If the controller of a six-axis robot fails, something solid must end the turn of its column. A lug on the column then strikes a post on the fixed base.

Datum: the machined face round the post's seat, looking up.
- The cast aluminium base has a bore of 22 mm, 24 mm deep.
- The lug's lower edge passes 24.5 mm above the datum and pushes sideways, from either direction.
- A polyurethane sleeve, 22 mm outside, 16 mm in bore and 30 mm long, softens the blow.
- An overrun at full speed brings about 160 J.
- Lug and seat may see no more than 12 kN.
- The post must not break off. It may be replaced after a crash.
- The robot's arm sweeps about 38 mm above the datum on the post's axis, and 0.7 mm lower for each millimetre outward.
- Cleanroom, wiped with alcohol. 400 a year.

A post that stayed elastic would pass a very high force into the casting, so this one is meant to bend. S355 is ductile and yields early.

The upper part is 16 mm thick to suit the sleeve. If it kept this thickness down to the shoulder, its fully plastic moment would be 16³/6 × 355 = 242 N m. With the lug pushing about 27 mm up, that would be 9 kN as the bend begins. Taking 160 J at this moment would need 160/242 = 0.66 rad, about 38° of bend.

Such a bend hardens the steel toward its tensile strength, 470 to 630 MPa, and as the post leans, the lug pushes with its lower edge, only 23.5 mm above the cone at the post's foot. The force would then rise to between 14 and 18 kN, up to 6 kN more than lug and seat may see. So the lowest 10 mm above the shoulder is turned down to a waist of 13.5 mm, with a 1 mm cone at each end. The strongest bar then gives 13.5³/6 × 630 = 258 N m, or 258/23.5 = 11.0 kN. The softest gives 13.5³/6 × 470 = 193 N m and bends 160/193 = 0.83 rad, about 48°, with the struck side of its top still about 28 mm up, above the lug's edge. The sleeve keeps its 16 mm seat above the waist. A crash test must confirm force and bend, and that the waist doesn't tear.

The shank is 22 mm thick and 24 mm long, pressed in 0.04 mm tight. It is 4.3 times as strong in bending as the waist, so the bend forms above the seat. Its shoulder also carries the sleeve, and a 1 mm cone eases the step.

The post stands 32 mm high: above the lug's edge, below the arm. It is turned from bar and nickel plated against rust, with its fit masked.

The model, in build123d:

```python
"""Stop post."""

from build123d import *

PITCH = {3: 0.5, 4: 0.7, 5: 0.8, 6: 1, 8: 1.25, 10: 1.5}
CHAMFER = 0.5  # lead-in of seats and spigots
PRESS = 0.04  # on the diameter of a post or tube


def rounded(corners):
    """A face in the xz plane from corners (x, z); a third figure rounds that corner, or chamfers it if negative."""
    points = []
    for before, p, after in zip([corners[-1], *corners], corners, [*corners[1:], corners[0]]):
        here = Vector(p[0], 0, p[1])
        points += [here + (Vector(q[0], 0, q[1]) - here).normalized() * -p[2] for q in (before, after)] if len(p) == 3 and p[2] < 0 else [here]
    face = Face(Wire.make_polygon(points))
    for x, z, radius in (p for p in corners if len(p) == 3 and p[2] > 0):
        face = face.fillet_2d(radius, [face.vertices().sort_by_distance((x, 0, z))[0]])
    return face


def spun(profile, at=Plane.XY):
    """A body from an (r, z) profile, revolved about a plane's normal."""
    return at.location * Solid.revolve(rounded(profile), 360, Axis.Z)


def drill(table):
    for holes in table:
        r, depth = holes.d / 2, holes.depth
        profile = [(0, -depth), (r, -depth), (r, 0.1), (0, 0.1)]
        if holes.kind in ("tapped", "reamed") and not holes.through:  # the drill goes deeper than the tap or the reamer
            pitch = holes.pitch or PITCH.get(holes.d)
            core, more = (r - pitch / 2, 1.7 * pitch) if holes.kind == "tapped" else (r - 0.1, 1)
            profile[:1] = [(0, -depth - more), (core, -depth - more), (core, -depth)]
        if holes.kind == "drilled" and not holes.through:  # the drill's point
            profile[0] = (0, -depth - 0.6 * r)
        if holes.recess:
            profile[-2:] = [(r, 0), (holes.recess / 2, 0), (holes.recess / 2, holes.room), (0, holes.room)]
        if holes.sink:
            profile[-2:-1] = [(r, r - holes.sink / 2), (holes.sink / 2 + 0.1, 0.1)]
        add([spun(profile, place) for place in holes.places], mode=Mode.SUBTRACT)


POST_HEIGHT = 32
POST_SHANK = 24
POST_D, BUFFER_D = 16, 22
WAIST_D, WAIST_HEIGHT = 13.5, 10  # the post bends here, which limits the force on lug and seat
POST = [(0, -POST_SHANK), ((BUFFER_D + PRESS) / 2, -POST_SHANK, -CHAMFER), ((BUFFER_D + PRESS) / 2, 0, -0.3), (WAIST_D / 2, 0, -1), (WAIST_D / 2, WAIST_HEIGHT - 1), (POST_D / 2, WAIST_HEIGHT), (POST_D / 2, POST_HEIGHT, -1), (0, POST_HEIGHT)]
profile = POST
holes = ()

with BuildPart() as piece:
    with BuildSketch(Plane.XZ):
        add(Plane.XZ.to_local_coords(rounded(profile)))
    revolve(axis=Axis.Z)
    drill(holes)

result = piece.part
```
